- Upright rod inside the coil spring of a sprung drive wheel. It holds the spring down from above and carries the lower stop and, through the spring's cap, the upper one.
- Datum: top of the base plate, on the rod's axis. An M6 × 16 screw comes up through the plate, which is 8 thick.
- Lower stop: a washer, bore 10.5, outside 30, thickness 2.5, with its top at 62.
- Spring cap, bore 10.5, its top level with the rod's end at 125. Its lower end, at 96.8, is the upper stop for the arm. An M5 × 12 screw with a 1.2 mm washer holds it down.
- Between them a sleeve of bore 18 rides on the swinging arm and shifts up to 3 mm fore and aft.
- Spring pull on the upper screw: up to 78 N. At the upper stop the arm adds about 90 N, before any shock, when the two drive wheels bear the whole laden robot of 58 kg. Load on the stop washer: about 45 N.
- Indoors, near wet floors. 400 a year.

Two diameters do the whole job, so this is a turned piece in free-cutting steel, zinc plated against damp.

The foot is 16 mm in diameter up to 59.5. There a 3 mm wide shoulder carries the stop washer, which puts the washer's top at 62. Above it the rod is 10 mm: it fits the bores of washer and cap with 0.5 mm of play, and leaves 4 mm all round in the arm's sleeve. The sleeve shifts by 3, so about 1 mm remains at the ends of the swing and the arm never touches the rod.

Both ends are tapped 14 deep, M6 below and M5 above. The screws enter 8 and 10.8 mm, so neither bottoms before it clamps. The ends have 0.5 mm chamfers.

The model, in CadQuery:

```python
"""Spring guide."""

import math
import cadquery as cq

PITCH = {3: 0.5, 4: 0.7, 5: 0.8, 6: 1, 8: 1.25, 16: 1, 22: 1.5}
EDGE = 0.5  # chamfer on turned ends
BASE_Z = 53
BASE_T = 8
BASE_TOP = BASE_Z + BASE_T
ARM_SHELF_Z = 133
PIVOT_Y = -150
PIVOT_Z = 86
SWING = 2.5
SPRING_Y = 65
GUIDE_D, GUIDE_ROD = 16, 10
LARGE_WASHER_D = 30
LARGE_WASHER_T = 2.5
GUIDE_TOP = 186
DROOP_Z = round(PIVOT_Z + (ARM_SHELF_Z - PIVOT_Z) / math.cos(math.radians(SWING)) - (SPRING_Y + LARGE_WASHER_D / 2 - PIVOT_Y) * math.tan(math.radians(SWING)), 1)  # the washer's top
GUIDE_SHOULDER = DROOP_Z - LARGE_WASHER_T - BASE_TOP
GUIDE_L = GUIDE_TOP - BASE_TOP
ROOT_THREAD = 14


def tap_hole(d, depth):
    """A blind tapped hole that goes down from z = 0: the thread, and the drilled hole past it."""
    core, drilled = (d - PITCH[d]) / 2, depth + 3 * PITCH[d]
    return turned((0, 0), (d / 2, 0), (d / 2, -depth), (core, -depth), (core, -drilled), (0, -drilled - core * math.tan(math.radians(31))))


def turned(*profile):
    """A piece turned about z from its outline: radius, height."""
    return cq.Workplane("XZ").polyline(profile).close().revolve(360, (0, 0, 0), (0, 1, 0))


r, rod, shoulder, top = GUIDE_D / 2, GUIDE_ROD / 2, GUIDE_SHOULDER, GUIDE_L
result = (
    turned((0, 0), (r - EDGE, 0), (r, EDGE), (r, shoulder), (rod, shoulder), (rod, top - EDGE), (rod - EDGE, top), (0, top))
    .cut(tap_hole(6, ROOT_THREAD).rotate((0, 0, 0), (1, 0, 0), 180))
    .cut(tap_hole(5, ROOT_THREAD).translate((0, 0, top)))
)
```
